Design the clockwise propeller (seen from above) of a 200 g quadcopter with four rotors. Each must lift 0.49 N at about 5,800 rpm on 5.6 mN m; peak torque is 14 mN m.

Heights are from the top of the gear hub that it sits on. The hub is 5 mm across, with two flats 3.8 mm apart over its top 6 mm. It has a pilot hole for a 1.7 × 6 mm screw with a 4.6 mm washer head, and a 2 mm gate mark that may stand proud. The gear cover's top is at −7.2, with a 9.2 mm hole; the gear's rim is at −10.6. A trim cap snaps in on top: its spigot is 2.4 mm long, 7.56 mm across, and 7.2 mm just under its 9.4 mm dome. Owners must be able to prise it off.

The folded machine leaves room for 140 mm of span. Owners fit spares themselves, and the anticlockwise type fits the same hub, so the two must be told apart; clockwise arms bear one dot. 200,000 a year.

A large, slow disc needs the least power, so I use most of the room: 132 mm over two blades. They are about 15.5 mm wide at mid span and 10 at the tip. The pitch falls from 26° near the hub to under 14° at the tip, as the blade's speed rises. Thickness goes from about 1.5 to 0.9 mm. Polypropylene bends in a crash where a stiffer plastic would snap.

The hub's pocket matches the gear's flats with 0.04 mm of play a side. A neck of about 8 mm carries it down into the cover's hole, so the propeller sits square. The screw clamps a solid web of 1.6 mm, and its 2.2 mm hole also clears the gate mark.

Above the web is the cap's seat, 7.6 mm wide with a 0.18 mm bead to snap behind. Two notches in the rim take a blade to lever the cap off. One dot under each blade marks the hand and keeps the balance.

CAD program (build123d, mm):

```python
"""Propeller A. Turns clockwise, seen from above. The top of the gear's hub, the brief's zero height, is at z = 49.5 here."""

import math
from functools import cache
from build123d import *

FINE_DRAFT = math.tan(math.radians(0.6))  # ribs, bosses and bores
ARM_Z1 = 35.5
DOT_D, DOT_PITCH = 1.6, 3  # one dot under arms and blades of hand A, two under those of hand B
BUSH_FLANGE_H = 0.6
GEAR_Z = ARM_Z1 + BUSH_FLANGE_H
GEAR_RIM_Z = 0.4
GEAR_FACE = 2.4
GEAR_HUB_D, GEAR_HUB_H, GEAR_FLATS, GEAR_FLATS_H, GEAR_GATE_D = 5, 13.4, 3.8, 6, 2
PROP_Z = GEAR_Z + GEAR_HUB_H  # the propeller seats on the gear's hub
NECK_R, NECK_Z, PROP_HUB_R, PROP_HUB_Z, PROP_TOP = 4.1, 41.2, 5, 46.6, 54
BLADE_ROWS = [(2.5, 3.0, 52.6, -3.0, 48.6, 1.6), (8, 4.8, 52.8, -5.2, 47.9, 1.5), (18, 6.4, 52.8, -8.4, 47.3, 1.3), (32, 7.1, 52.4, -7.7, 47.4, 1.15), (48, 6.8, 51.7, -6.2, 47.9, 1.0), (60, 5.6, 51.2, -5.2, 48.4, 0.9), (66, 4.8, 50.9, -4.8, 48.6, 0.9)]
BLADE_CAMBER, BLADE_EDGE, TIP_CORNER, ROOT_BLEND = 0.045, 0.7, 1.5, 0.6
PROP_WEB = 1.6  # under the screw's head
CAP_SEAT_D = 7.6
CAP_BEAD = 0.18


def rectangle(x0, x1, y0, y1):
    return [(x0, y0), (x1, y0), (x1, y1), (x0, y1)]


def inset(points, by):
    """An anticlockwise outline with its edges moved inward."""
    corners = [Vector(*p) for p in points]
    inward = [(b - a).normalized().rotate(Axis.Z, 90) for a, b in zip(corners, corners[1:] + corners[:1])]
    moved = [p + (m + n) * (by / (1 + m.dot(n))) for p, m, n in zip(corners, inward[-1:] + inward, inward)]
    return [(p.X, p.Y) for p in moved]


def through(*levels, plane=Plane.XY):
    """A flat-sided solid through outlines: (height, points)."""
    return Solid.make_loft([plane * Wire.make_polygon([(x, y, z) for x, y in points]) for z, points in levels], ruled=True)


def prism(points, z0, z1, plane=Plane.XY):
    return through((z0, points), (z1, points), plane=plane)


def drafted(points, z0, z1, draft=FINE_DRAFT):
    """An outline at z0 that narrows toward z1."""
    return through((z0, points), (z1, inset(points, abs(z1 - z0) * draft)))


def turned(at, *levels):
    """A round solid through (height, radius)."""
    outline = [(0, 0, levels[0][0]), *[(r, 0, z) for z, r in levels], (0, 0, levels[-1][0])]
    return Solid.revolve(Face(Wire.make_polygon(outline)), 360, Axis.Z).rotate(Axis.Z, 11).translate((*at, 0))


def peg(at, d, z0, z1, draft=FINE_DRAFT):
    """A boss or core pin, d across at its tip z0, that widens toward its root z1."""
    return turned(at, (z0, d / 2), (z1, d / 2 + abs(z1 - z0) * draft))


def dots(count, at, tip, root):
    """A row of dots along x."""
    return [turned((at[0] + (k - (count - 1) / 2) * DOT_PITCH, at[1]), (tip, DOT_D / 2 - 0.2), (root, DOT_D / 2)) for k in range(count)]


def hub_key(play, top):
    """The gear's hub with its two flats, from the gear's underside."""
    flats, shoulder = GEAR_FLATS / 2 + play, top - GEAR_FLATS_H + 2 * play
    with BuildPart() as key:
        add(turned((0, 0), (0, GEAR_HUB_D / 2 + play), (GEAR_RIM_Z + GEAR_FACE, GEAR_HUB_D / 2 + play), (top - 0.3, GEAR_HUB_D / 2 + play - 0.11), (top, GEAR_HUB_D / 2 + play - 0.4 + 4 * play)))
        add([drafted(rectangle(-4, 4, y0, y1), shoulder, top, -FINE_DRAFT) for y0, y1 in ((flats, 4), (-4, -flats))], mode=Mode.SUBTRACT)
    return key.part


def camber_line(row, lift=0.0):
    """Five points from the trailing to the leading edge; lift 1 is the upper skin and -1 the lower."""
    r, lead_y, lead_z, trail_y, trail_z, thick = row
    points = []
    for t, full in ((0, 0), (0.25, 0.6), (0.5, 0.95), (0.75, 1), (1, 0)):
        arch = 4 * t * (1 - t) * BLADE_CAMBER * (lead_y - trail_y)
        z = trail_z + t * (lead_z - trail_z) + arch + lift * (BLADE_EDGE + full * (thick - BLADE_EDGE)) / 2
        points.append((r, trail_y + t * (lead_y - trail_y), z))
    return points


def blade():
    sections = []
    for row in BLADE_ROWS:
        upper, lower = camber_line(row, 1), camber_line(row, -1)
        sections.append(Wire([Edge.make_spline(upper), Edge.make_line(upper[-1], lower[-1]), Edge.make_spline(lower[::-1]), Edge.make_line(lower[0], upper[0])]))
    with BuildPart() as part:
        add(Solid.make_loft(sections))
        fillet(part.faces().sort_by(Axis.X)[-1].edges().sort_by(SortBy.LENGTH)[:2], TIP_CORNER)
    return part.part


def blade_dots(count):
    """On both blades, so that the propeller stays in balance."""
    r = BLADE_ROWS[2][0]
    _, y, z = camber_line(BLADE_ROWS[2], -1)[2]
    row = dots(count, (r, y), z - 0.5, z + 0.6)
    return row + [dot.rotate(Axis.Z, 180) for dot in row]


@cache
def propeller_shape():
    waist = (PROP_HUB_Z + PROP_TOP) / 2
    with BuildPart() as propeller:
        add(turned((0, 0), (NECK_Z, NECK_R - 0.08), (PROP_HUB_Z - 0.6, NECK_R), (PROP_HUB_Z + 0.3, PROP_HUB_R - 0.06), (waist, PROP_HUB_R), (PROP_TOP, PROP_HUB_R - 0.06)))
        add([blade(), blade().rotate(Axis.Z, 180)])
        fillet([e for e in propeller.edges().filter_by(GeomType.BSPLINE) if all(math.hypot((e @ t).X, (e @ t).Y) < PROP_HUB_R + 0.05 for t in (0, 0.5, 1))], ROOT_BLEND)
        add(hub_key(0.04, GEAR_HUB_H).translate((0, 0, GEAR_Z)), mode=Mode.SUBTRACT)
        # the cap's seat with the bead that it snaps behind, and two notches to lever it off
        seat = CAP_SEAT_D / 2
        add(turned((0, 0), (PROP_Z + PROP_WEB, seat - 0.03), (PROP_TOP - 0.9, seat), (PROP_TOP - 0.6, seat - CAP_BEAD), (PROP_TOP - 0.3, seat - CAP_BEAD), (PROP_TOP, seat + 0.1)), mode=Mode.SUBTRACT)
        add([prism(rectangle(-0.8, 0.8, y - 1, y + 1), PROP_TOP - 0.4, PROP_TOP + 1) for y in (PROP_HUB_R + 0.2, -PROP_HUB_R - 0.2)], mode=Mode.SUBTRACT)
        add(peg((0, 0), GEAR_GATE_D + 0.2, PROP_Z - 1, PROP_TOP, 0), mode=Mode.SUBTRACT)  # the screw's hole also clears the gear's gate
    return propeller.part


with BuildPart() as propeller:
    add(propeller_shape())
    add(blade_dots(1))
    mirror(about=Plane.XZ, mode=Mode.REPLACE)

result = propeller.part
```
